At the front left shoulder of our drone the middle frame plate overhangs, and its edge and a screw head are exposed. Fill the space beneath it with a tidy block that shields both.

Coordinates: x to the left of the centre line, y forward, z down from the plate's underside.
- The plate's front edge runs through (17.5, 84), (29, 87) and (36, 85).
- An M3 screw comes up at (32, 81), through the 3.5 mm plate into a threaded pillar above. It may hold your part as well.
- The nose's side wall stands at x 17.5.
- Behind lies the flank of an arm root, at 20° to the x axis, through (27.3, 70.4) and (37.1, 74).
- Nothing may hang lower than the arm root, z 8.

Only knocks load it. One per craft, 200 a year, in the trim colour.

One screw is already there, so the part borrows it and needs no other. It is printed from nylon powder and dyed; 200 small blocks a year don't justify a mould.

In plan it follows the plate's front edge. Its inner side stops 0.3 mm from the nose wall and its rear side runs parallel to the arm root, about 0.6 mm away. These two neighbours keep it from turning on its single screw.

The block is 8 mm high, level with the root. The screw's head sits in a round pocket from below, on the screw's axis, 7 mm wide and 4 mm deep. That leaves a solid 4 mm seat for the head, which is 1.65 mm high and so ends 2.35 mm above the underside. A plain step to 4 mm would run out through the front and the outer side and leave the head bare to stones from there. The pocket is closed all round; its thinnest wall, at the front, is 1.4 mm. An M3 × 14 screw passes 4 mm of nylon and 3.5 mm of plate and still has 6.5 mm of thread in the pillar. The hole is 3.3 mm.

The model, in CadQuery:

```python
"""Left corner.

Here x points to the right, so the finished part lies at negative x. z points up from the block's underside; the plate's underside is at z = 8.
"""

import cadquery as cq

ROOT_T = 8
BAY_X = 46.5
TAIL_X = 29.5
NOSE_X = 17.5
CLEAR = {2: 2.4, 2.2: 2.4, 2.5: 2.8, 3: 3.3, 4: 4.3}  # clearance holes by thread
SHELL = [(NOSE_X, 84), (29, 87), (36, 85), (BAY_X, 58), (BAY_X, -62), (TAIL_X, -78), (TAIL_X, -160), (NOSE_X, -172)]
CORNER_POST = (32, 81)
CORNER_SEAT = 4  # thickness of the block between screw head and plate
HEAD_POCKET_D = 7  # closed all round, so that it shields the 5.7 wide screw head


def make_right_corner():
    return (
        cq.Workplane("XY")
        .polyline([(NOSE_X + 0.3, 74), (23, 69.5), (39, 75.3), SHELL[2], SHELL[1], (NOSE_X + 0.3, SHELL[0][1])])
        .close()
        .extrude(ROOT_T)
        .edges("|Z")
        .fillet(0.8)
        .moveTo(*CORNER_POST)
        .circle(HEAD_POCKET_D / 2)
        .cutBlind(ROOT_T - CORNER_SEAT)
        .moveTo(*CORNER_POST)
        .circle(CLEAR[3] / 2)
        .cutBlind(ROOT_T)
    )


part = make_right_corner()

result = part.mirror("YZ")
```
